- This is the top rear cross member of a cart frame. It holds the push handle, the door's upper hinge and a cable clip.
- Datum: middle of its length, plus to the right as seen from behind the cart; heights from its top face, which carries the deck sheet.
- Side members: facing sides 550 mm apart, joined permanently.
- A 10 mm plastic panel lies flat on the rear face. Outside it stand two handle brackets with M6 threads at ±235 mm, 19 mm down. Their screws can only be put in from inside the cart.
- Hinge leaf, on the underside: two M4 screws at -267 and -251 mm. Clip, also there: one M4 at +182 mm. All lie on the centre line and are driven from below. The leaf reaches 6 mm past the tube's end, across the joint and onto the side member.
- Load: 200 N push on the handle, half at each bracket.
- 30 needed yearly.

Everything here is screwed on from inside or below, so the tube must offer threads and access without open ends. It is 30 × 30 × 3 mm square tube in S235, sawn to 550 mm for welding between the side members.

Each handle screw passes an 11 mm hole in the inner wall, which lets its head through. It then bears on the inside of the outer wall round a 6.6 mm hole. That clamps bracket, panel and one wall together; a screw bearing on the inner wall would squeeze the tube. Both holes lie 4 mm below the centre line, at the brackets' height.

The underside has three 6 mm holes for M4 rivet nuts, countersunk so the hinge leaf lies flat. The first is only 8 mm from the tube's end, since the hinge stands close to the corner. Leaf, deck sheet and panel all lie across the end welds, so these are ground flush under them.

At 100 N per bracket the tube is lightly loaded. All holes are drilled in one jig.

The part in FreeCAD (millimetres):

```python
"""Rear rail.

It lies along z from its left end, seen from behind the cart, so the brief's middle is z = 275.
x points up, with the top face at x = 15; y points to the rear, toward the panel.
"""

import FreeCAD as App
import Part
from FreeCAD import Vector

CLEARANCE = {2.5: 2.9, 3: 3.4, 4: 4.5, 5: 5.5, 6: 6.6, 8: 9, 10: 11, 12: 13.5}
COUNTERBORE = {3: 6, 4: 8, 5: 9.5, 6: 11, 8: 15, 10: 18, 12: 20}
RIVET_NUT = {4: (6, 10.5, 4.5), 5: (7, 12.5, 5.5), 6: (9, 14.5, 6.5)}  # hole, length, threaded length
LEAD_IN = 0.5  # chamfer of turned edges, bores and spigots


class DOOR:
    pivot = (450, -275)
    leaf = (-20, (8, 24))


class TUBE:
    side = 30
    wall = 3
    radius = 3


class FRAME:
    top = 655
    y = 290


class HANDLE:
    half = 228
    bracket = 14
    root_z = 636


class CORD:
    y = 170
    screw = 12


def both(y, z):
    return [(-y, z), (y, z)]


LEAF_SPOTS = [(DOOR.pivot[0] + DOOR.leaf[0], DOOR.pivot[1] + y) for y in DOOR.leaf[1]]
HANDLE_SPOTS = both(HANDLE.half + HANDLE.bracket / 2, HANDLE.root_z)
CROSS_LENGTH = 2 * FRAME.y - TUBE.side
RAIL_Z = FRAME.top - TUBE.side / 2


def on_tube(angle, z, offset=0.0):
    """A place on a tube's face, which looks toward angle about z."""
    turn = App.Placement(Vector(0, 0, 0), App.Rotation(Vector(0, 0, 1), angle))
    return turn * App.Placement(Vector(TUBE.side / 2, offset, z), App.Rotation(Vector(0, 1, 0), 90))


TUBE_NUTS = [(4, on_tube(180, CROSS_LENGTH / 2 + y)) for y in (*(y for _, y in LEAF_SPOTS), CORD.y + CORD.screw)]


def frame_tube(length, nuts=(), holes=()):
    """Square tube along z. holes: (diameter, place)."""
    side = TUBE.side
    outer = Part.makeBox(side, side, length, Vector(-side / 2, -side / 2, 0))
    corners = [e for e in outer.Edges if abs(e.Length - length) < 1e-6]
    outer = outer.makeFillet(TUBE.radius, corners)
    bore = side - 2 * TUBE.wall
    tube = outer.cut(Part.makeBox(bore, bore, length, Vector(-bore / 2, -bore / 2, 0)))

    for m, place in nuts:
        d = RIVET_NUT[m][0]
        lead_in = Part.makeCone(d / 2, d / 2 + LEAD_IN, LEAD_IN, Vector(0, 0, -LEAD_IN))
        hole = Part.makeCylinder(d / 2, TUBE.wall - LEAD_IN, Vector(0, 0, -TUBE.wall))
        tube = tube.cut(hole.fuse(lead_in).transformed(place.toMatrix()))
    for d, place in holes:
        hole = Part.makeCylinder(d / 2, TUBE.wall, Vector(0, 0, -TUBE.wall))
        tube = tube.cut(hole.transformed(place.toMatrix()))
    return tube


def make_rear_rail():
    """The handle's screws pass its inner wall and bear on the outer one."""
    walls = ((CLEARANCE[6], 90, 1), (COUNTERBORE[6], 270, -1))
    holes = [(d, on_tube(angle, CROSS_LENGTH / 2 + y, way * (RAIL_Z - z))) for y, z in HANDLE_SPOTS for d, angle, way in walls]
    return frame_tube(CROSS_LENGTH, TUBE_NUTS, holes)


result = make_rear_rail()
Part.show(result)
```
